One hand lifts a loaded bait boat by this handle, which spans the open hopper and must swivel right round so that the hopper can be filled.

Take the swivel axis as the y axis, with y = 0 at the front of the hopper's mouth and y = 257 mm at its back. At each end is a seat of 8.4 mm bore, running 8.4 mm outward from the mouth's edge. It is open above, and a cap is screwed over it once the handle lies in place. An O-ring, 6 mm bore and 1.5 mm cord, goes on each end of the handle and rubs in the seat, so that the handle stays where it is put.

The mouth's plan is (0,0), (±74,24), (±70,222), (0,257). The deck lies 7 mm above the axis. The handle must swing within the mouth.

The pull is 300 N upward at y = 77. It is used wet, with cold hands, in sun and frost. Make 3,000 a year.

The pull bends the handle by 300 x 77 x 180 / 257 = 16 N m at y = 77. I mould it in 30% glass-filled nylon, which is stiff and breaks at about 100 MPa when moist.

It rises to a crown 48 mm above the axis at y = 77, right at the pull. That also keeps its sweep within the mouth. The section is a channel open below, 22 mm wide and about 18 mm deep with 3 mm walls. The stress at the crown is about 43 MPa. Six thin cross ribs keep the sides from spreading. The upper edges are rounded by 2 mm for the hand. But the fingers pull on the lower ones, two rims 3 mm wide, which would dig into cold fingers if their edges were square. So both edges of each rim are rounded by 1 mm where it rises to the crown. That alone would add 1.5 MPa at the crown; the 10 mm radius in which the rims bend there takes it off again. The ribs are less than 2 mm thick, and would dig in too if they ended flush with the rims: all six stop 5 mm above the rims' lower edges.

The ends are 8 mm trunnions, each with a 6 mm stub for the O-ring. The front one carries 210 N. Slots from below keep the walls there even, and leave about 43 MPa at the trunnion's root. Each slot runs out through the trunnion's inner end: if it stopped 1 mm sooner, it would leave a skin of 0.6 mm there, and so thin a skin may not fill.

Everything hollow opens downward, so the mould needs no slides.

The part in CadQuery (millimetres):

```python
"""Handle."""

import math
import cadquery as cq

DRAFT = 1
FINE_DRAFT = 0.6
MOUTH = [(0, -82), (74, -58), (70, 140), (0, 175)]
HANDLE_WIDTH, HANDLE_WALL, HANDLE_DEPTH, HANDLE_END = 22, 3, 18, 5.5
HANDLE_CROWN = (77, 48)  # from the front of the mouth, along and above the swivel axis
HANDLE_GAP = 4
HANDLE_RIBS = (40, 76, 110, 145, 180, 215)
RIB_RISE, RIM_EDGE, RIM_BEND = 5, 1, 10  # for the fingers: the ribs stop above the rims, whose edges and whose bend under the crown are rounded
TRUNNION_D = 8
TRUNNION_IN = 5
TRUNNION_ROOT = 10
STUB_D, STUB_LENGTH = 6, 3


def tan(degrees):
    return math.tan(math.radians(degrees))


def cos(degrees):
    return math.cos(math.radians(degrees))


def both(half):
    """A whole outline from its port half."""
    return [*half, *[(-x, y) for x, y in reversed(half) if x]]


def inset(outline, by):
    """An anticlockwise outline with each side moved inward."""
    moved = []
    for a, b, c in zip([outline[-1], *outline], outline, [*outline[1:], outline[0]]):
        u, v = ((cq.Vector(q) - cq.Vector(p)).normalized() for p, q in ((a, b), (b, c)))
        corner = cq.Vector(b) + cq.Vector(-u.y - v.y, u.x + v.x) * (by / (1 + u.dot(v)))
        moved.append((corner.x, corner.y))
    return moved


def flared(y, width, length, z0, draft):
    """A block that has this size at z0 and widens up to the height of the crown."""
    rise = HANDLE_CROWN[1] - z0
    grown = 2 * tan(draft) * rise
    return (
        cq.Workplane("YX", origin=(0, y, HANDLE_CROWN[1]))
        .rect(length + grown, width + grown)
        .extrude(rise, taper=draft)
    )


HANDLE_SPAN = MOUTH[-1][1] - MOUTH[0][1]


def handle_body(sink=0):
    """Along y from the front of the mouth, with the swivel axis at z = 0."""
    half, (along, high) = HANDLE_WIDTH / 2, HANDLE_CROWN
    front, back = HANDLE_GAP, HANDLE_SPAN - HANDLE_GAP - 1
    plan = both([(0, front), (half, front + 4), (half, back - 5.5), (0, back)])
    # the slopes pass through the ends and run on as far below them
    foot = 2 * HANDLE_END - high
    slopes = [(2 * front - along, foot), (2 * back - along, foot), (along, high)]
    roof = cq.Workplane("YZ").polyline(inset(slopes, sink)).close().extrude(HANDLE_WIDTH, both=True)
    body = (
        cq.Workplane("XY", origin=(0, 0, -10))
        .polyline(inset(plan, sink / cos(FINE_DRAFT) - 10 * tan(FINE_DRAFT)))
        .close()
        .extrude(70, taper=FINE_DRAFT)
        .intersect(roof)
    )
    return body if sink else body.edges("not <Z").fillet(2)


def under_handle():
    """The room below the handle's lower edge."""
    along, high = HANDLE_CROWN
    share = (high - HANDLE_DEPTH) / (high - HANDLE_END)
    front, back = along - share * (along - HANDLE_GAP), along + share * (HANDLE_SPAN - HANDLE_GAP - along)
    return (
        cq.Workplane("YZ")
        .polyline([
            (-60, -60), (HANDLE_SPAN + 60, -60), (HANDLE_SPAN + 60, 0), (back, 0),
            (along + 2, high - HANDLE_DEPTH), (front + 2, 0), (-60, 0),
        ])
        .close()
        .extrude(60, both=True)
        .edges(">Z")
        .fillet(RIM_BEND)
    )


def handle_channel():
    """The hollow underside, less its cross ribs and the roots of the trunnions"""
    fingers = under_handle().translate((0, 0, RIB_RISE))
    channel = handle_body(HANDLE_WALL)
    for y in HANDLE_RIBS:
        channel = channel.cut(flared(y, HANDLE_WIDTH, 1.2, -11, 0.5).cut(fingers))
    for y in (0, HANDLE_SPAN):
        channel = channel.cut(flared(y, TRUNNION_D + 0.2, 2 * TRUNNION_ROOT + 0.2, 0, DRAFT))
    return channel


def trunnion_core(y):
    """A slot from below that keeps a trunnion's walls even; it runs out through the inner end."""
    return cq.Workplane("XY", origin=(0, y, -TRUNNION_D)).rect(2.4, 13).extrude(TRUNNION_D + 0.8, taper=DRAFT)


def along_rim(edge):
    """Whether an edge rises from the height of the swivel axis to the crown, as only those of the rims do."""
    low, high = sorted((edge.startPoint().z, edge.endPoint().z))
    return abs(low) < 0.1 and high > HANDLE_DEPTH


handle = handle_body().cut(handle_channel()).cut(under_handle())
handle = handle.edges().filter(along_rim).fillet(RIM_EDGE)
for y, end in ((0, -1), (HANDLE_SPAN, 1)):
    shoulder = cq.Workplane("XZ", origin=(0, y + end * TRUNNION_IN, 0))
    handle = handle.union(shoulder.circle(TRUNNION_D / 2).extrude(end * (TRUNNION_IN + TRUNNION_ROOT)))
    handle = handle.union(
        cq.Workplane("XZ", origin=(0, y + end * TRUNNION_IN, 0)).circle(STUB_D / 2).extrude(-end * STUB_LENGTH)
    )
for y in (4, HANDLE_SPAN - 4):
    handle = handle.cut(trunnion_core(y))

result = handle
```
